A vertical slide is driven by a ball screw, and this piece joins the nut to the slide. Sixty a year.

From the screw's axis:
- Nut: body 28 mm diameter, 42 mm long beyond a 10 mm flange. The flange is 48 mm across with flats at 40 mm, and four M5 screws on a 38 mm circle at 45°. It sits on the upper end.
- Slide: its back face is 29 mm ahead. Four M5 screws come through it, 42 mm apart across and 24 mm along.
- A fixed dust strip, 28 mm wide, lies 24 to 26 mm ahead of the axis and must pass between nut and slide.
- The fixed plate behind is 31 mm from the axis.
- At each end of travel the nut itself, not your piece, must strike a ring buffer.

Peak thrust is 2,160 N either way. The nut must be able to settle on the screw's line before it is tightened.

The piece carries thrust across 29 mm from screw to slide, past a strip that stands still. A milled 6061-T6 block does it: 54 mm wide, 50 mm deep and 40 mm long. At 40 mm the nut's body stands 2 mm proud below and its flange 10 mm above, so the nut meets the buffers first.

The bore is 28.5 mm for a 28 mm body. That half millimetre lets the nut find the screw's line before its M5 screws are tightened.

A slot 31 mm wide and 6 mm deep in the front face passes the strip with 1.5 mm at each side and 1 mm beneath. It leaves two lands 11.5 mm wide, with the slide's threads along their middle.

Thrust tips the block with 2,160 × 29 = 62,600 Nmm. Over 24 mm and two screws that is 1.3 kN each, well within an M5's preload. The rear stops 21 mm from the axis, 10 mm clear of the plate.

CAD program (CadQuery, mm):

```python
"""Z nut housing, about the screw's axis and the middle of the block's length.

Drawn upside down: z points down the screw, so the nut's flange seats on the face at z = -20, and +y (REAR below) points ahead, to the slide.
"""

import cadquery as cq

PITCH = {3: 0.5, 4: 0.7, 5: 0.8, 6: 1, 8: 1.25, 10: 1.5, 16: 2}
LEAD_IN = 0.5
SCREW = dict(body=28, flats=40, bolts=38, m=5, housing=54, feet=(42, 24))
REACH = 29
NUT_FLOAT, HOUSING_LONG = 0.5, 40
BLOCK_TOP = 24
COVER_WIDE = 28


def tap(body, places, m, depth):
    """Blind tapped holes; the tap drill runs on for three pitches."""
    thread = places.circle(m / 2).extrude(depth)
    drill = places.circle((m - PITCH[m]) / 2).extrude(depth + 3 * PITCH[m])
    return body.cut(thread).cut(drill)


FRONT_Y = -SCREW["flats"] / 2 - 1
DOWN = cq.Workplane("XY", origin=(0, 0, -HOUSING_LONG / 2))
REAR = cq.Workplane("XZ", origin=(0, REACH, 0))

housing = cq.Workplane("XY", origin=(0, FRONT_Y, 0)).box(
    SCREW["housing"], REACH - FRONT_Y, HOUSING_LONG, centered=(True, False, True)
)

# the screw's cover passes here
housing = housing.cut(
    cq.Workplane("XY", origin=(0, REACH, 0)).box(COVER_WIDE + 3, 2 * (REACH - BLOCK_TOP + 1), HOUSING_LONG)
)

# the nut finds the screw's line before it is tightened
housing = (
    housing.cut(DOWN.circle((SCREW["body"] + NUT_FLOAT) / 2).extrude(HOUSING_LONG))
    .faces("<Z")
    .edges("%CIRCLE")
    .chamfer(LEAD_IN)
)

housing = tap(housing, DOWN.polarArray(SCREW["bolts"] / 2, 45, 360, 4), SCREW["m"], 12)
housing = tap(housing, REAR.rarray(*SCREW["feet"], 2, 2), 5, 11)

result = housing
```
